Lower half of a clamp that holds a thruster to a flat plate. Positions are from the motor's axis.

- Motor case: 165.1 mm diameter, gripped over a length of about 64 mm.
- Plate face: 185 mm below the axis, with four M10 threads at ±136.55 across and ±17 along it.
- The cap above closes with two M8 screws at ±104.55 across. A 2 mm gap stays between the halves, so that they pinch.
- Water streams along the motor out to a radius of 150 mm; block as little of it as possible.
- Thrust about 900 N along the axis, either way. The thruster weighs about 24 kg with its oil, and up to three times that in a snatch.
- Sea water, 6,000 m.
- Seven needed a year.

A broad saddle would be the simple way to carry the motor, but it would stand in the stream. Here a thin band, 8 mm thick, holds the case, and a single neck 30 mm wide joins it to the foot. The foot is 18 mm thick and lies outside the 150 mm radius.

The neck is 63.5 mm long along the axis, the direction of thrust. 900 N at 167 mm gives 150 N·m, or 7.5 MPa. A sideways snatch of 710 N gives about 12 MPa. Fillets of 20 mm at the foot and 8 mm at the band ease both corners.

Everything but the screw holes is one outline, so the piece is milled from 6061 plate and then drilled and tapped in a jig. The ears are 25 mm deep and take 18 mm of M8 thread without breaking through.

The model, in build123d:

```python
"""Thruster cradle. The motor's axis is z, and the foot lies below it, toward -y."""

from build123d import *

PITCH = {3: 0.5, 4: 0.7, 5: 0.8, 6: 1, 8: 1.25, 10: 1.5, 12: 1.75, 16: 2, 24: 3, 27: 3, 36: 4}
CLEARANCE = {3: 3.4, 4: 4.5, 5: 5.5, 6: 6.6, 8: 9, 10: 11, 12: 13.5, 16: 17.5}
MOTOR_D = 165.1
THRUSTER_STAND = 185
CRADLE_FOOT = 18
CRADLE_GAP = 2
STOUT_CRADLE, SLIM_CRADLE, SLIM_NECK = (10, 29, 12, 14, 10), (8, 22, 9, 8, 8), 30
WIDE_CRADLE, NARROW_CRADLE = 63.5, 38.1
CAN_D = 273.05
CAN_STAND = 232
LINER_SET = 4.8
COMP_D = 177.8
COMP_STAND = 145
LOW_COMP_STAND = 360
GYRO_STAND = 250
PUMP_D = 228.6
PUMP_STAND = 160
SUCTION_STAND = 250
UP = (0, 0, 1)
TO_STARBOARD = (0, 1, 0)
BELOW = (Align.CENTER, Align.CENTER, Align.MAX)
SIDES = (-1, 1)


def facing(at, way=UP, x=None):
    """A place whose z points along way."""
    return Location(Plane(origin=at, z_dir=way, x_dir=x))


def shape(points, plane=Plane.XY):
    """A face from its corners (x, y); a third number rounds that corner."""
    with BuildSketch() as sketch:
        Polygon(*[p[:2] for p in points], align=None)
        for x, y, radius in (p for p in points if len(p) == 3):
            fillet(sketch.vertices().sort_by_distance((x, y, 0))[0], radius)
    face = sketch.sketch.faces()[0]
    return plane * (face if face.normal_at().Z > 0 else -face)


def mirrored(half):
    """An outline that is symmetric about x = 0, from its right half."""
    return [*half, *[(-p[0], *p[1:]) for p in reversed(half) if p[0]]]


def drill(places, diameter, depth):
    with Locations(*places):
        Cylinder(diameter / 2, depth, align=BELOW, mode=Mode.SUBTRACT)


def tap(places, size, depth):
    """Blind tapped holes; the tap drill goes three pitches deeper."""
    drill(places, size, depth)
    drill(places, size - PITCH[size], depth + 3 * PITCH[size])


def cradle_feet(diameter, width):
    """The foot's screws: (across, along the axis)."""
    return [(side * (diameter / 2 + 54), z) for side in SIDES for z in ((-17, 17) if width == WIDE_CRADLE else (0,))]


def cradle_build(diameter):
    return SLIM_CRADLE if diameter == MOTOR_D else STOUT_CRADLE


def cradle_ears(diameter, y):
    return [facing((side * (diameter / 2 + cradle_build(diameter)[1]), y, 0), TO_STARBOARD) for side in SIDES]


def cradle_ring(diameter, ear):
    """The band round what is held, with ears of that height above and below its middle."""
    r, (_, off, rim, wall, blend) = diameter / 2, cradle_build(diameter)
    with BuildSketch() as ring:
        Circle(r + wall)
        Rectangle(2 * (r + off + rim), 2 * ear)
        fillet(ring.vertices().filter_by(lambda v: v.Y and abs(v.X) < r + off), blend)
    return ring.sketch


def cradle(diameter, stand, width):
    r, foot, (screw, *_, blend) = diameter / 2, CRADLE_FOOT - stand, cradle_build(diameter)
    neck_y = max(-r - 22, foot + 24)
    with BuildPart() as saddle:
        with BuildSketch() as section:
            if cradle_build(diameter) is SLIM_CRADLE:
                add(cradle_ring(diameter, 26))
                add(shape(mirrored([(r + 67, -stand), (r + 67, foot, 3), (SLIM_NECK / 2, foot, 20), (SLIM_NECK / 2, 0)])))
                fillet(section.vertices().filter_by(lambda v: abs(abs(v.X) - SLIM_NECK / 2) < 0.01 and -r - 20 < v.Y < 0), blend)
                with Locations((0, -CRADLE_GAP / 2)):
                    Rectangle(4 * r, 2 * r, align=(Align.CENTER, Align.MIN), mode=Mode.SUBTRACT)
            else:
                add(shape(mirrored([(r + 67, -stand), (r + 67, foot, 3), (0.6 * r + 8, foot, 10), (0.6 * r + 8, neck_y, 10), (r + 41, -36, 8), (r + 41, -CRADLE_GAP / 2, 3)])))
                if stand - r > 95:
                    with Locations((0, (foot - r - 18) / 2)):
                        RectangleRounded(1.2 * r - 16, -foot - r - 18, 12, mode=Mode.SUBTRACT)
            Circle(r, mode=Mode.SUBTRACT)
        extrude(amount=width / 2, both=True)
        tap(cradle_ears(diameter, -CRADLE_GAP / 2), screw, 2 * screw + 2)
        drill([facing((x, foot, z), TO_STARBOARD) for x, z in cradle_feet(diameter, width)], CLEARANCE[10], CRADLE_FOOT)
    return saddle.part


CRADLES = {  # diameter, stand, width, its cap
    "Thruster cradle": (MOTOR_D, THRUSTER_STAND, WIDE_CRADLE, "Thruster cradle cap"),
    "Gyro cradle": (MOTOR_D, GYRO_STAND, WIDE_CRADLE, "Thruster cradle cap"),
    "Compensator cradle": (COMP_D, COMP_STAND, WIDE_CRADLE, "Compensator cradle cap"),
    "Tall cradle": (COMP_D, LOW_COMP_STAND, WIDE_CRADLE, "Compensator cradle cap"),
    "Suction cradle": (COMP_D, SUCTION_STAND, WIDE_CRADLE, "Compensator cradle cap"),
    "Can cradle": (CAN_D + 2 * LINER_SET, CAN_STAND, NARROW_CRADLE, "Can cradle cap"),
    "Pump cradle": (PUMP_D, PUMP_STAND, NARROW_CRADLE, "Pump cradle cap"),
}

result = cradle(*CRADLES['Thruster cradle'][:3])
```
